We need the foot that ties a fixed steel mast to the aluminium floor plate of a combat robot. One is made a year.

Datum: mast axis and the floor plate's top face.
- The mast's post is S355 tube, 60.3 mm outside. It passes through the foot and 6 mm on into the floor plate.
- Four upright steel gussets, 4.8 mm thick, stand at 0, 90, 180 and 270 degrees. They reach out to 82 mm from the axis and are welded to post and foot.
- Eight M10 bolts come up through the floor plate on a 150 mm circle, the first at 22.5 degrees. Their nuts are 16 mm across flats and sit on the foot.

A sideways knock puts about 13 kN of shear through this joint before other stops share it. The robot works indoors, among swarf and grease.

The post and gussets are structural steel and are welded on, so the foot is S355 too, laser-cut from 6.35 mm plate.

Its 180 mm diameter follows from the nuts. Their corners reach 84 mm from the axis and the gussets 82 mm, so a 90 mm radius seats both and leaves an edge for the weld. Inside the nuts, 35 mm of plate remains round the post, so its weld bead stays clear of them.

The centre hole is 60.6 mm, so the 60.3 mm tube slips through. In 6.35 mm of plate, that 0.3 mm of play lets the tube lean by just over 2 degrees, so it is trued against the foot with a square and tacked before it is welded. The eight 11 mm holes are drilled after welding, because heat pulls a plate this thin and would shift them. Shared by eight bolts, 13 kN is 1.6 kN each, or 26 MPa on 10 × 6.35 mm of hole wall. The finished weldment is blackened.

The model, in build123d:

```python
"""Mast flange."""

import math
from build123d import *

UP = (Align.CENTER, Align.CENTER, Align.MIN)
CLEAR = {3: 3.4, 4: 4.5, 5: 5.5, 6: 6.6, 8: 9, 10: 11, 12: 13.5}  # ISO 273 medium


def polar(radius, angle, centre=(0, 0)):
    return centre[0] + radius * math.cos(math.radians(angle)), centre[1] + radius * math.sin(math.radians(angle))


def circle_of(diameter, count, first=0, centre=(0, 0)):
    return [polar(diameter / 2, first + 360 * k / count, centre) for k in range(count)]


FOOT_D, FOOT_T, FOOT_SCREWS = 180, 6.35, circle_of(150, 8, 22.5)
POST_HOLE = 60.6

with BuildPart() as flange:
    Cylinder(FOOT_D / 2, FOOT_T, align=UP)
    Hole(POST_HOLE / 2)
    with Locations(*FOOT_SCREWS):
        Hole(CLEAR[10] / 2)

result = flange.part
```
